A steered drive unit hangs from this part, which bolts up under a welded pad in a cart's leg. Datum: steering axis; −y points to the steering motor.

- Slewing bearing's spigot from below: 115 mm, with twelve M8 on a 139 mm circle. Its 160 mm flange, 5 mm thick, lies between bearing and plate. The bearing needs a seat flat to 0.02 mm.
- Pad above: M12 bolts at (±115, ±123), each on a 36 mm shim, 2 mm thick, that peels in layers of 0.05 mm; 10 mm dowels at (115, 85) and (−115, −85).
- Steering reducer on top at (0, −165): 60 mm pilot, four M5 on a 75 mm circle, output pointing down.
- M8 stop screws below at (±114.3, −55.4); M12 × 1 switch at (0, 127).
- Load: 11 kN upward with 1.2 kN m of tilt in any direction.
- The leg is 313 mm wide inside. Beyond y −155 only 150 mm is free.
- 40 a year, exchangeable between carts.

Flatness decides how this plate is made. It is laser-cut from 20 mm S355 and ground on both faces to 19 mm. The spigot's flange and the shims then meet true surfaces. Grinding alone doesn't keep the rough weldment above from bending the bearing, because four bolts would pull the plate to a twisted pad. So the shims are peeled to suit each pad, until all four touch before the bolts are tightened.

At the worst corner, weight gives 2.8 kN and tilt along the diagonal about 3.6 kN. Over the 88 mm from the bolt to the spigot's flange that is 560 N m. The plate is about 247 mm wide across that line, so the stress is 560,000 / 14,900 = 38 MPa.

The body is 270 × 304 mm and clears the leg by 21 mm on each side. A tail, 110 to 130 mm wide, carries the reducer to y −215 within the narrow space. The bearing's bore and the reducer's pilot are finished in one set-up, because their distance sets the gear mesh. The two dowel holes let any unit return to the same place. When units are exchanged, the shims stay with their pad, each at its own corner.

The model, in CadQuery:

```python
"""Drive plate."""

import math
import cadquery as cq

STEER_MODULE, STEER_TEETH, STEER_PINION_TEETH, STEER_RANGE = 2.5, 110, 22, 110
STEER_Y = -STEER_MODULE * (STEER_TEETH + STEER_PINION_TEETH) / 2
SLEW_BORE = 115
SLEW_INNER_PCD = 139
SLEW_HOLES = 12
STOP_R = 127
STOP_HEAD = 13
STOP_ANGLE = STEER_RANGE + 2 * math.degrees(math.asin(STOP_HEAD / 2 / STOP_R))
BASE_T = 19
BASE_HALF = (135, 152)
BASE_TAIL = (55, -215)
PLANET_PILOT = 60
PLANET_PCD = 75
PAD_BOLT_AT, PAD_PIN, PAD_PINS = (115, 123), 10, [(115, 85), (-115, -85)]
CLEAR = {3: 3.4, 4: 4.5, 5: 5.5, 6: 6.6, 8: 9, 10: 11, 12: 13.5, 20: 22}


def corners(across, along):
    return [(sx * across / 2, sy * along / 2) for sx in (-1, 1) for sy in (-1, 1)]


def polar(radius, degrees):
    return radius * math.cos(math.radians(degrees)), radius * math.sin(math.radians(degrees))


def ring_of(radius, count, start=0):
    return [polar(radius, start + 360 * k / count) for k in range(count)]


PAD_BOLTS = corners(2 * PAD_BOLT_AT[0], 2 * PAD_BOLT_AT[1])
STOP_SCREWS = [polar(STOP_R, 90 + s * STOP_ANGLE) for s in (1, -1)]

(x, y), (tail_x, tail_y) = BASE_HALF, BASE_TAIL
half = [(tail_x, tail_y), (tail_x + 10, -y), (x, -y), (x, y)]
plate = (
    cq.Workplane("XY")
    .polyline([*half, *[(-a, b) for a, b in half[::-1]]])
    .close()
    .extrude(BASE_T)
    .edges("|Z")
    .fillet(20)
    .faces(">Z")
    .workplane(origin=(0, 0, 0))
    .pushPoints([(0, 0)])
    .hole(SLEW_BORE)
    .pushPoints(ring_of(SLEW_INNER_PCD / 2, SLEW_HOLES))
    .hole(CLEAR[8])
    .pushPoints(PAD_BOLTS)
    .hole(CLEAR[12])
    .pushPoints(PAD_PINS)
    .hole(PAD_PIN)
    .pushPoints([(0, STEER_Y)])
    .hole(PLANET_PILOT)
    .pushPoints([(a, STEER_Y + b) for a, b in ring_of(PLANET_PCD / 2, 4, 45)])
    .hole(5)
    .pushPoints(STOP_SCREWS)
    .hole(8)
    .pushPoints([(0, STOP_R)])
    .hole(12)
)

result = plate
```
